We need a lid for a sheet-steel power supply case that slides into a close bay. All sizes in mm from the case's outer left, front, bottom corner (x right, y back, z up).

The tray's walls have inner faces at x 0.91 and 81.59 and tops at z 39. Nothing may pass z 40 or y 260. A front frame ends at y 16.5, with a lip under the lid and a leg inside the left wall, both to y 27. A fan fills x 1.9–41.9 from y 231 to full height. Beside it a card edge leaves the rear, its top at z 6.6. The fan wall's ear, x up to 53 and z 14–35, steps in at x 42.4–44.7 to an outer face at y 259.1, and takes an M3 screw at x 49, z 24.5.

Side screws enter at z 33.9: left y 47.6 and 220, right y 47.6 and 238. One top screw at (70.5, 22.2) brings 50 N forward. On the right, a latch spring swings inside, its top edge falling from z 30.5 at y 9 to z 24.5 at y 59; a ledge at y 28–40 has its top at z 35.2. Make 100,000 a year.

The lid is one progressive-die stamping in galvanised DX51D, 0.91 thick, so it arrives already protected and earths well against the tray. Its side flanges go inside the tray's walls and reach down to z 30. That depth holds the side screws in drawn collars, tapped M3 and 1.9 deep, which saves separate nuts. The top and rear screws sit in countersinks, flush with the outside.

The right flange is cut up to z 35.2 as far back as y 41. This clears the latch spring, and the cut edge rests on the ledge. The left flange starts behind the front frame's leg. A notch 41.5 wide lets the fan stand at full height.

Beside the fan a rear flange comes down to z 8, which leaves 1.4 above the card edge. It is cut back around the step of the fan wall's ear and screwed to the ear.

The model, in CadQuery:

```python
"""Cover."""

import cadquery as cq
import math

W, H, L = 82.5, 40, 260
T = 0.91                                            # the case's sheet, and its inner bend radius
SEAM = 0.3
RELIEF = 2.4                                        # corners where two bends meet are notched
FLANGE_Z = 30
SEAM_Y = 16.9
SCREW_Z, TOP_SCREW, RIGHT_SCREWS = 33.9, (70.5, 22.2), (47.6, 238)
LEFT_SCREWS = (47.6, 220)
HEAD_D = 5.5
HEAD_H = 0.6
COLLAR_H = 1
LIP_Y = 27
JOGGLE_L = T / math.tan(math.radians(30))
REST_Y = 34
REST_Z = 34.2
REST_L = 12.6
REST_W = 2
NICK_PITCH, NICK_R = 18, 1.8
CARD_SLOT = (4, 8)                                  # heights of the rear opening
FAN = 40
FAN_L = 28
FAN_X = 21.9
FAN_Y = L - T - FAN_L
NOTCH_X, NOTCH_Y = FAN_X + FAN / 2 + 0.5, FAN_Y - 0.7
EAR_X, EAR_Z, REAR_SCREW = (42.8, 53), (14, 35), (49, 24.5)    # ties the fan's wall to the cover


def block(x0, x1, y0, y1, z0, z1):
    return cq.Workplane("XY").box(x1 - x0, y1 - y0, z1 - z0, centered=False).translate((x0, y0, z0))


def countersinks(body, plane, places, head=HEAD_D):
    return body.copyWorkplane(plane).pushPoints(places).cskHole(head - 2 * HEAD_H, head, 90, depth=T)


def collars(body, x, ys, depth):
    """Drawn collars, tapped M3, behind the face that the screw enters. They hold nearly four turns, tightened to 0.4 Nm."""
    places = [(y, SCREW_Z) for y in ys]
    outside = cq.Workplane("YZ", origin=(x, 0, 0)).pushPoints(places).circle((3 + T) / 2).extrude(depth)
    bore = cq.Workplane("YZ", origin=(x, 0, 0)).pushPoints(places).circle(3 / 2).extrude(depth)
    return body.union(outside).cut(bore)


cover = (
    cq.Workplane("XZ", origin=(0, L - T - SEAM, 0))
    .moveTo(T, FLANGE_Z)
    .vLineTo(H - 2 * T)
    .tangentArcPoint((2 * T, 2 * T))
    .hLineTo(W - 3 * T)
    .tangentArcPoint((2 * T, -2 * T))
    .vLineTo(FLANGE_Z)
    .hLine(-T)
    .vLineTo(H - 2 * T)
    .tangentArcPoint((-T, T))
    .hLineTo(3 * T)
    .tangentArcPoint((-T, -T))
    .vLineTo(FLANGE_Z)
    .close()
    .extrude(L - T - SEAM - SEAM_Y)
)

# Rear flange, down to the card edge
flange = (
    cq.Workplane("YZ", origin=(NOTCH_X, 0, 0))
    .moveTo(L - 3, H)
    .hLineTo(L - 2 * T)
    .tangentArcPoint((2 * T, -2 * T))
    .vLineTo(CARD_SLOT[1])
    .hLine(-T)
    .vLineTo(H - 2 * T)
    .tangentArcPoint((-T, T))
    .hLineTo(L - 3)
    .close()
    .extrude(W - T - RELIEF - NOTCH_X)
)
nicks = (
    cq.Workplane("XY", origin=(0, 0, H))
    .pushPoints([(FAN_X + i * NICK_PITCH / 2, NOTCH_Y + 0.6) for i in (-1, 1)])
    .circle(NICK_R)
    .extrude(-T)
)
cover = (
    cover.cut(block(0, W, L - 3, L, H - RELIEF, H))
    .union(flange)
    .union(block(NOTCH_X, W - T - SEAM, L - T, L, CARD_SLOT[1], FLANGE_Z))
    .cut(block(0, NOTCH_X, NOTCH_Y, L, 0, H))
    .cut(block(0, EAR_X[0] + JOGGLE_L + T, L - T, L, 0, EAR_Z[1] + SEAM))
    .cut(nicks)
)

# The flanges clear the latch and the front frame
cover = (
    cover.cut(block(W / 2, W, SEAM_Y, REST_Y + REST_L / 2 + 1, 0, REST_Z + REST_W / 2))
    .cut(block(0, T + RELIEF, SEAM_Y, LIP_Y + 1, 0, H))
)

cover = countersinks(cover, cq.Workplane("XY", origin=(0, 0, H)), [TOP_SCREW])
cover = countersinks(cover, cq.Workplane("ZX", origin=(0, L, 0)), [(REAR_SCREW[1], REAR_SCREW[0])])
cover = collars(cover, T, LEFT_SCREWS, T + COLLAR_H)
cover = collars(cover, W - T, RIGHT_SCREWS, -(T + COLLAR_H))

result = cover
```
